- A mowing deck swings on two of these when its cutting height is set. Between settings it stands still.
- Datum: the end face of a fixed 36 boss with an M16 thread; distances run along the bolt, away from the boss.
- The deck's doubled wall lies from 0.5 to 10.5, with a 26.3 hole. It must turn freely with the bolt fully tight, and must not slip off sideways.
- M16 bolt, head 24 across flats, screwed into the boss.
- A gearbox stands 24 from the pivot's axis.
- Load: 1.0 kN across the bush when the machine takes a 2 g bump.
- Wet grass and hosing, with no regular greasing.
- 600 a year.

The bolt has to be tight and the deck free, so the bush must be longer than the wall is thick. Its barrel is 11 long for a 10 mm wall; the bolt clamps the bush to the boss, and the deck keeps 0.5 mm on each side.

A 34 flange, 2.5 thick, holds the wall on and spreads the bolt head's force. At a radius of 17 it stays well clear of the gearbox.

I turn it from phosphor bronze. The pivot moves seldom and stands wet in between, and steel on steel would rust together there. The pressure is low: 1,000 N on 25.92 × 10 mm is 4 MPa.

The barrel is 25.92 across, 0.38 less than the hole, so a slightly misaligned deck still goes together. The bore is 16.5 for the M16 bolt. A 0.5 chamfer leads the barrel into the wall.

The part in build123d (millimetres):

```python
"""Pivot bush. z = 0 is the flange's outer face, under the bolt's head; z runs toward the boss, which the barrel's end meets at z = 13.5."""

from build123d import *

PLATE = 4
LUG = 6
BUSH_D = 26
BUSH_FLANGE_D = 34
BUSH_FLANGE = 2.5
BUSH_PLAY = 0.08
PIVOT_BOLT_D = 16
PIVOT_FLOAT = 0.5
PIVOT_BUSH_L = PLATE + LUG + 2 * PIVOT_FLOAT
CHAMFER = 0.5


def outline(points, plane=Plane.XY):
    """A polygon; a third number rounds that corner."""
    with BuildSketch(plane) as sketch:
        Polygon(*[p[:2] for p in points], align=None)
        for p in points:
            if len(p) > 2:
                fillet(sketch.vertices().sort_by_distance((p[0], p[1], 0))[0], p[2])
    return sketch.sketch


def half_section(points):
    """(diameter, z) corners of a round piece, ready to revolve about z."""
    return outline([(p[0] / 2, *p[1:]) for p in points], Plane.XZ)


bore = PIVOT_BOLT_D + 0.5
flange_d = BUSH_FLANGE_D
length = PIVOT_BUSH_L

d, top = BUSH_D - BUSH_PLAY, BUSH_FLANGE + length
with BuildPart() as bush:
    revolve(half_section([(bore, 0), (flange_d, 0), (flange_d, BUSH_FLANGE), (d, BUSH_FLANGE), (d, top - CHAMFER), (d - 2 * CHAMFER, top), (bore, top)]))

result = bush.part
```
